A 15-pin D plug has to sit behind a window in a machine's front cover. This bracket carries it from a side wall. Datum: the wall's outer face at x 0, the plug's flange seat at y 0 with y forward, and the plug's middle at z 0.

- Plug: centred at x 13.15, long side upright, fitted from the front. Its rear shell is 27.5 × 10.7 mm and the standard panel cut-out 30.5 × 13 mm. Two M3 posts stand 33.3 mm apart.
- Wall: M3 threads at y −33, z ±17.
- Cover: inside faces at x 25.7 and y 1.2; the plug's flange takes 1 mm of that.
- Room in height: z −32 to 60.
- Plugging in pushes with 50 N toward the rear.
- 100 a year.

One bend makes this bracket: a leg on the wall and a face across the front. Laser-cut 304, 1.2 mm thick, needs no tooling at this volume and no coating.

The face is 24 mm wide, 1.7 mm short of the cover, and 50 mm high, which leaves metal beyond both posts. The leg runs back 40 mm and has two 3.4 mm holes for the wall's screws.

The 50 N push acts about 12.5 mm from the leg, so it bends the sheet with 0.63 N·m. The weakest section is the row of screw holes, with 43 mm of sheet left, and it sees about 60 MPa.

The D-shaped cut-out is the standard one, so the rear shell passes from the front. Separate holes for the posts would leave only about half a millimetre of metal beside the cut-out. One 3.2 mm slot through both post positions replaces them and removes those slivers. The bend has a 1.2 mm inside radius, equal to the sheet.

CAD program (build123d, mm):

```python
"""Connector bracket."""

import math
from build123d import *

RIGHT = (1, 0, 0)
FRONT = (0, 1, 0)
UNDER = (Align.CENTER, Align.CENTER, Align.MAX)
CLEAR = {3: 3.4, 4: 4.5, 5: 5.5, 6: 6.6}
SHEET, BEND_R = 1.2, 1.2
BEND_OUT = BEND_R + SHEET
DEPTH = 112.5
STOCK = 12.7
WALL_X = 44.5
WALL_FRONT = DEPTH - SHEET
WALL_OUT = WALL_X + STOCK / 2
HOST_X = 64
HOST_Y = WALL_FRONT
HOST_Z = 85
HOST_POSTS = 33.3
HOST_FLANK = 80
HOST_CUTOUT = (30.5, 13, 2.1)  # the standard panel cut-out for a DA-15 that is mounted from the front
BRACKET_H, BRACKET_LEG, BRACKET_FACE, POST_HOLE = 50, 40, 24, 3.2
BRACKET_SCREW_BACK, BRACKET_SCREW_PITCH = 33, 34
BRACKET_SCREWS = [(HOST_Y - BRACKET_SCREW_BACK, HOST_Z + s * BRACKET_SCREW_PITCH / 2) for s in (-1, 1)]


def facing(point, out):
    """The place at point whose z runs along out."""
    return Plane(point, x_dir=FRONT if out[0] else RIGHT, z_dir=out).location


def holes(points, out, d, depth, pointed=False):
    """Holes into the face that looks along out; pointed ones end in the drill's cone."""
    with Locations(*[facing(p, out) for p in points]):
        Cylinder(d / 2, depth, align=UNDER, mode=Mode.SUBTRACT)
        if pointed:
            with Locations((0, 0, -depth)):
                Cone(0, d / 2, 0.3 * d, align=UNDER, mode=Mode.SUBTRACT)


def rounded(corners):
    """Sketches the outline through (x, y, radius) corners."""
    with BuildSketch(mode=Mode.PRIVATE) as outline:
        Polygon(*[(x, y) for x, y, _ in corners], align=None)
        for x, y, radius in corners:
            fillet(outline.vertices().sort_by_distance((x, y))[0], radius)
    return outline.sketch


def d_shape(length, width, radius):
    """Corners of a D connector's outline along y, with its long side toward +x."""
    long = length / 2 + radius / math.tan(math.radians(HOST_FLANK / 2)) - radius
    short = long - width / math.tan(math.radians(HOST_FLANK))
    return [(width / 2, -long, radius), (width / 2, long, radius), (-width / 2, short, radius), (-width / 2, -short, radius)]


# Its origin lies on the outer corner of the bend, level with the connector
x = HOST_X - WALL_OUT
with BuildPart() as bracket:
    with BuildSketch() as plan:
        Polygon((0, 0), (0, -BRACKET_LEG), (SHEET, -BRACKET_LEG), (SHEET, -SHEET), (BRACKET_FACE, -SHEET), (BRACKET_FACE, 0), align=None)
        fillet(plan.vertices().sort_by_distance((0, 0))[0], BEND_OUT)
        fillet(plan.vertices().sort_by_distance((SHEET, -SHEET))[0], BEND_R)
    extrude(amount=BRACKET_H / 2, both=True)
    with BuildSketch(Plane.XZ):
        with Locations((x, 0)):
            add(rounded(d_shape(*HOST_CUTOUT)))
            SlotCenterToCenter(HOST_POSTS, POST_HOLE, rotation=90)
    extrude(amount=SHEET, mode=Mode.SUBTRACT)
    holes([(SHEET, y - HOST_Y, z - HOST_Z) for y, z in BRACKET_SCREWS], RIGHT, CLEAR[3], SHEET)

result = bracket.part
```
